Each steered wheel of a field robot turns on a vertical kingpin, and this housing holds the pin's two 32008 taper roller bearings in an 8 mm aluminium floor with an 80 mm bore and six M8 threads on a 99 mm circle. Measured up from the floor's underside, the inner rings' outward faces stand at 9 and 103 mm, the 68 mm outer rings need shoulders at 28 and 84 mm, and a 68 x 8 mm seal closes each end; the kingpin's flange turns 2 mm below the floor, a pulley's hub turns at 123 mm, and the room between the bearings must take grease from the side, between two screws. The wheel brings 800 N m of tilting moment and 2.5 kN upward, in mud and rain, and 20 housings are needed a year.

Both bearings must share one axis, square to the floor. So the housing is one turned 6061 body, and a single chucking finishes the pilot, the face that lies on the floor and both bearing seats.

The body is 79.9 mm across and 112 mm high. Its foot fills the floor's bore and ends flush, which keeps the 2 mm gap to the turning flange. Each seat is bored 0.03 mm under the ring's 68 mm and runs 28 mm in from its end, so ring and seal share one diameter. Between them a 61 mm waist leaves shoulders 3.5 mm wide.

A 116 mm flange, 12 mm thick, lies on the floor. Its most loaded screw takes 4 × 800 / (6 × 0.099) + 2,500 / 6 = 5.8 kN. The M6 hole for the grease nipple is at mid-height, midway between two screws. The outside is anodised, with the fits masked.

CAD program (build123d, mm):

```python
"""Kingpin housing."""

from math import cos, radians, sin
from build123d import *

LOAD_PLATE = 8
CLEAR = {3: 3.4, 4: 4.5, 5: 5.5, 6: 6.6, 8: 9, 10: 11, 12: 13.5}
PILOT_PLAY = 0.1
PRESS = 0.03
LEAD_IN = 0.5
YOKE_GAP = 11
TAPER_D = 68
TAPER_W = 19
TAPER_SPAN = 75
KING_RING = 9
KING_SHOULDER = YOKE_GAP + KING_RING
KING_NUT = KING_SHOULDER + TAPER_SPAN + TAPER_W + KING_RING
BARREL_D, BARREL_WAIST, BARREL_H, NIPPLE_ANGLE = 80, 61, KING_NUT - YOKE_GAP, 150
BARREL_FLANGE_D, BARREL_FLANGE_T, BARREL_PCD = 116, 12, 99


def polar(r, angle, about=(0, 0)):
    return (about[0] + r * cos(radians(angle)), about[1] + r * sin(radians(angle)))


def bolt_circle(d, count, start=0, about=(0, 0)):
    return [polar(d / 2, start + 360 * k / count, about) for k in range(count)]


def polygon(corners):
    """A sketch through corners (x, y), or (x, y, radius) where one is rounded."""
    points = [c[:2] for c in corners]
    if sum(p[0] * q[1] - q[0] * p[1] for p, q in zip(points, points[1:] + points[:1])) < 0:
        points.reverse()
    with BuildSketch() as shape:
        Polygon(*points, align=None)
        for x, y, radius in (c for c in corners if len(c) == 3):
            fillet(shape.vertices().sort_by_distance((x, y, 0))[0], radius)
    return shape.sketch


def turned(profile):
    """A body of revolution about z, through corners (radius, z)."""
    with BuildPart() as body:
        revolve(Plane.XZ * polygon(profile), Axis.Z)
    return body.part


def pins(d, centres, start, end, plane=Plane.XY):
    """Round pins square to a plane: added they are bosses, taken away they are holes."""
    with BuildPart() as body:
        with BuildSketch(plane.offset(start)):
            with Locations(*centres):
                Circle(d / 2)
        extrude(amount=end - start)
    return body.part


def kingpin_housing_profile():
    """Outside from the foot up, and bore from the foot up, as (radius, z)."""
    body, flange, seat, waist, c = (BARREL_D - PILOT_PLAY) / 2, BARREL_FLANGE_D / 2, (TAPER_D - PRESS) / 2, BARREL_WAIST / 2, LEAD_IN
    top, lower, upper = LOAD_PLATE + BARREL_FLANGE_T, KING_RING + TAPER_W, BARREL_H - KING_RING - TAPER_W
    outside = [(body - c, 0), (body, c), (body, LOAD_PLATE), (flange - c, LOAD_PLATE), (flange, LOAD_PLATE + c), (flange, top - c), (flange - c, top),
               (body, top), (body, BARREL_H - c), (body - c, BARREL_H)]
    bore = [(seat + c, 0), (seat, c), (seat, lower), (waist, lower), (waist, upper), (seat, upper), (seat, BARREL_H - c), (seat + c, BARREL_H)]
    return outside, bore


def lathe_body(outside, bore):
    return turned(outside + bore[::-1])


with BuildPart() as housing:
    add(lathe_body(*kingpin_housing_profile()))
    with Locations(*bolt_circle(BARREL_PCD, 6, -NIPPLE_ANGLE)):
        Hole(CLEAR[8] / 2)
    add(pins(6, [(0, BARREL_H / 2)], 0, BARREL_D, Plane.YZ), mode=Mode.SUBTRACT)  # M6 for the grease nipple

result = housing.part
```
